A soft finger needs a layer that bends but does not stretch, and that carries its 35 N pull into the root block. Take x along the finger from the block's front face, and heights from the finger's inner face.

The strip is moulded into a silicone layer 15 mm wide and 1.9 mm thick, ending at x = 77.4, with its underside 1 mm up. The layer is straight for 12 mm, curves 74° at 39 mm radius, then runs straight for 15 mm. Mould pins, 2 mm thick and 5.5 mm either side of centre, carry the strip's edges.

In the block, a tunnel 8.4 mm wide and 0.7 mm high, its floor 1 mm up, runs back from x = 5.5 to −1. Behind it is a 1.5 mm pin at x = −4.5, 3.5 mm up, in a pocket open below. We need 40 a year.

Woven cloth bends freely and hardly stretches along its warp, so the warp runs lengthwise. At 0.3 mm it leaves silicone on both faces: 1 mm below and 0.6 mm above.

The strip is 12 mm wide. Its edges then rest on the mould pins, and between the pins 1.5 mm of silicone closes round each side. The block's tunnel is narrower, so the last 8 mm before it taper to an 8 mm tongue. That is the weakest section, with 35 N / 8 mm = 4.4 N/mm.

The tongue rises at 45° from the tunnel, wraps 135° round the pin and hangs down to the pocket's mouth, where it can be pulled taut and potted. The flat blank comes to about 90 mm long. Laser cutting makes the taper without a die, which 40 pieces a year would not repay.

CAD program (build123d, mm):

```python
"""Fabric strip."""

from functools import cache
from math import cos, degrees, radians, sin, tan
from build123d import *

ROOT_RUN = 12
CURL = 74
CURL_R = 39
TIP_RUN = 15
BASE_T = 1.9
FABRIC_T, FABRIC_W, FABRIC_H = 0.3, 12, 1
TONGUE_W, TONGUE_TAPER = 8, 8  # the fabric's end inside the root block
TONGUE_RISE, TONGUE_BEND_R = 45, 0.6  # up to the keeper pin
SPIGOT_L = 5.5
PIN_X = -4.5
PIN_Z = 3.5
PIN_D = 1.5
CURL_L = radians(CURL) * CURL_R
FINGER_L = ROOT_RUN + CURL_L + TIP_RUN
FABRIC_TOP = FABRIC_H + FABRIC_T
EYE_R = PIN_D / 2
RISE_X = PIN_X + (EYE_R + FABRIC_T / 2) / sin(radians(TONGUE_RISE)) + (PIN_Z - FABRIC_H - FABRIC_T / 2) / tan(radians(TONGUE_RISE))


def station(s):
    """The place s along the inner face, in the side view: x along the finger, y toward its back."""
    turn = min(max(s - ROOT_RUN, 0), CURL_L) / CURL_R
    run = max(s - ROOT_RUN - CURL_L, 0)
    return Pos(min(s, ROOT_RUN) + CURL_R * sin(turn), CURL_R * (cos(turn) - 1)) * Rot(0, 0, -degrees(turn)) * Pos(run, 0)


def spot(s, h):
    return (station(s) * Pos(0, h)).position


def band(low, high, start, end):
    """Side view of a layer that follows the finger between two heights."""
    with BuildSketch() as side:
        with BuildLine():
            for h in (low, high):
                Line(spot(start, h), spot(ROOT_RUN, h))
                RadiusArc(spot(ROOT_RUN, h), spot(ROOT_RUN + CURL_L, h), CURL_R + h)
                Line(spot(ROOT_RUN + CURL_L, h), spot(end, h))
            for s in (start, end):
                Line(spot(s, low), spot(s, high))
        make_face()
    return side.sketch


@cache
def make_fabric_strip():
    """Cannot stretch, so the finger curls round it and the load hangs on it.
    Its tongue runs through the block's tunnel and over the keeper pin, is drawn taut from below and potted"""
    middle, eye = FABRIC_H + FABRIC_T / 2, EYE_R + FABRIC_T / 2
    with BuildPart() as strip:
        with BuildSketch(Plane.XZ):
            add(band(FABRIC_H, FABRIC_TOP, SPIGOT_L, FINGER_L))
        extrude(amount=FABRIC_W / 2, both=True)
        with BuildSketch(), Locations((SPIGOT_L, 0)):
            for side in (1, -1):
                Polygon(*[(0, side * TONGUE_W / 2), (TONGUE_TAPER, side * FABRIC_W / 2), (0, side * FABRIC_W / 2)][::side], align=None)
        extrude(amount=BASE_T, mode=Mode.SUBTRACT)
        with BuildLine(Plane.XZ) as loop:
            wrap = CenterArc((PIN_X, PIN_Z), eye, 90 - TONGUE_RISE, 90 + TONGUE_RISE, mode=Mode.PRIVATE)
            FilletPolyline((SPIGOT_L, middle), (RISE_X, middle), wrap @ 0, radius=TONGUE_BEND_R + FABRIC_T / 2)
            add(wrap)
            Line(wrap @ 1, (PIN_X - eye, 0))
        with BuildSketch(Plane.YZ.offset(SPIGOT_L)), Locations((0, middle)):
            Rectangle(TONGUE_W, FABRIC_T)
        sweep(path=loop.wire())
    return strip.part


result = make_fabric_strip()
```
